The links of a lifting arm are hollow sections 80 mm wide and 100 mm high, with 4 mm walls and 8 mm outer corner radii, and a 70 mm pivot boss crosses each one from side to side and stands 28.5 mm out of each side wall. When the arm is bent sideways the boss twists the link about its length with up to 2.3 kNm, more than the pierced side walls should carry, and a reinforcement is wanted for each side, 360 a year. The boss's axis is at mid-height and at least 50 mm from the tube's end, and a fork cheek stands 30 mm outside each side wall.

Twisting the boss pushes one side of the link up and the other down. With plates on both side walls, their middles 88 mm apart, 2.3 kNm becomes 26 kN in the plane of each plate. The hole for the boss leaves the 4 mm wall only about 15 mm above and below it, so that force should go past the wall and into the tube's corners.

The plate is therefore 92 mm square: it reaches 4 mm past the flat of the wall onto each corner radius, where the weld joins it to the stiffest part of the section. It also stays at least 4 mm short of the tube's end. At 8 mm thick it is twice the wall and leaves 22 mm to the cheek.

It is laser-cut from S355 with a 70.4 mm hole for the boss. Corners of 8 mm radius let the weld run round without a stop.

The model, in CadQuery:

```python
"""Link doubler. Welded all round, it takes the link's twist from the boss into the tube's corners."""

import cadquery as cq

WELD_FIT = 0.4
TUBE_R = 8
LINK_H = 100
BOSS_D = 70
LINK_DOUBLER, LINK_DOUBLER_T = LINK_H - TUBE_R, 8  # square plates between the cheeks, one on each side wall round the boss

result = (
    cq.Workplane("XY")
    .rect(LINK_DOUBLER, LINK_DOUBLER)
    .extrude(LINK_DOUBLER_T)
    .edges("|Z")
    .fillet(LINK_DOUBLER_T)
    .faces(">Z")
    .workplane(origin=(0, 0, LINK_DOUBLER_T))
    .hole(BOSS_D + WELD_FIT)
)
```
